This is the lower front of a hospital robot's body shell, and the first thing to touch a wall. Datum: the middle of its outer face, at the shell's lower edge.

- The shell is 360 mm wide. The side panels, of 1.21 mm steel, start 24 mm behind the front face and are joined on for good.
- A level sheet closes it on top, its upper face at 104 mm.
- A ranging sensor looks out at 33 mm height, on the centreline, through a window that needs 82 x 32 mm clear. The pane is fixed inside and overlaps by 6 mm all round.
- The panel stands on a floor plate. M6 screws come up through it 80 mm to each side, 13.5 mm behind the front face.
- The 46 kg robot may bump into something at 0.8 m/s, which is 15 J.
- Corners must not catch on bed linen or shins.
- Quantity: 500 a year.

Round corners answer the linen and the shins. The panel is one strip of 1.21 mm DC01 steel, laser cut and rolled at both ends to 20 mm outside radius. Straight ends 4 mm long then meet the side panels, so the welds lie on flat sheet and are easy to grind.

A bump has to go into the floor plate and not only into the skin. So the lower edge is bent back into a sill 312 mm long and 8 mm wide, which ends 4 mm before the corners begin to curve. Two lugs widen it to 24 mm at the screws and hold M6 clinch nuts in 8.7 mm holes. A 15 J bump may still dent the sheet; that needs a test.

The window is a plain 82 x 32 mm opening with 1 mm corners. The flat sheet round it takes the pane's 6 mm overlap.

The model, in CadQuery:

```python
"""Nose panel. y = 0 is its outer face."""

import math

import cadquery as cq

SKIN = 1.21
CLINCH_HOLE = {3: 4.2, 4: 5.4, 6: 8.7}
WIDTH = 360
NOSE_H = 104
NOSE_R, NOSE_LEG = 20, 4
SILL = 8
SHELL_LUG = 24
SHELL_SCREW = 13.5
NOSE_SCREW_X = 80
FRONT_WINDOW, FRONT_WINDOW_H = (82, 32), 33


def pair(x, y):
    return [(x, y), (-x, y)]


def rounded_block(width, depth, height, r):
    """A block on y = 0 and z = 0, its two upright edges at y = 0 rounded."""
    return (
        cq.Workplane("XY")
        .box(width, depth, height, centered=(True, False, False))
        .edges("|Z and <Y")
        .fillet(r)
    )


t, sill = SKIN, WIDTH - 2 * (NOSE_R + NOSE_LEG)
depth, height = NOSE_R + NOSE_LEG, NOSE_H - 2 * t

skin = (
    rounded_block(WIDTH, depth, height, NOSE_R)
    .cut(rounded_block(WIDTH - 2 * t, depth, height, NOSE_R - t).translate((0, t, 0)))
    .translate((0, 0, 2 * t))
)

window = (
    cq.Workplane("XZ")
    .center(0, FRONT_WINDOW_H)
    .rect(*FRONT_WINDOW)
    .extrude(-t)
    .edges("|Y")
    .fillet(1)
)

# the sill and its lugs take a knock
outer_mid = 2 * t * (1 - math.sqrt(0.5))
inner_mid = t * (2 - math.sqrt(0.5))
flange = (
    cq.Workplane("YZ")
    .moveTo(t, 2 * t)
    .lineTo(0, 2 * t)
    .threePointArc((outer_mid, outer_mid), (2 * t, 0))
    .lineTo(SILL, 0)
    .lineTo(SILL, t)
    .lineTo(2 * t, t)
    .threePointArc((inner_mid, inner_mid), (t, 2 * t))
    .close()
    .extrude(sill / 2, both=True)
)

lugs = (
    cq.Workplane("XY")
    .pushPoints(pair(NOSE_SCREW_X, (SHELL_LUG + SILL) / 2))
    .rect(SHELL_LUG, SHELL_LUG - SILL)
    .pushPoints(pair(NOSE_SCREW_X, SHELL_SCREW))
    .circle(CLINCH_HOLE[6] / 2)
    .extrude(t)
    .edges("|Z and >Y")
    .fillet(4)
)

result = skin.cut(window).union(flange).union(lugs)
```
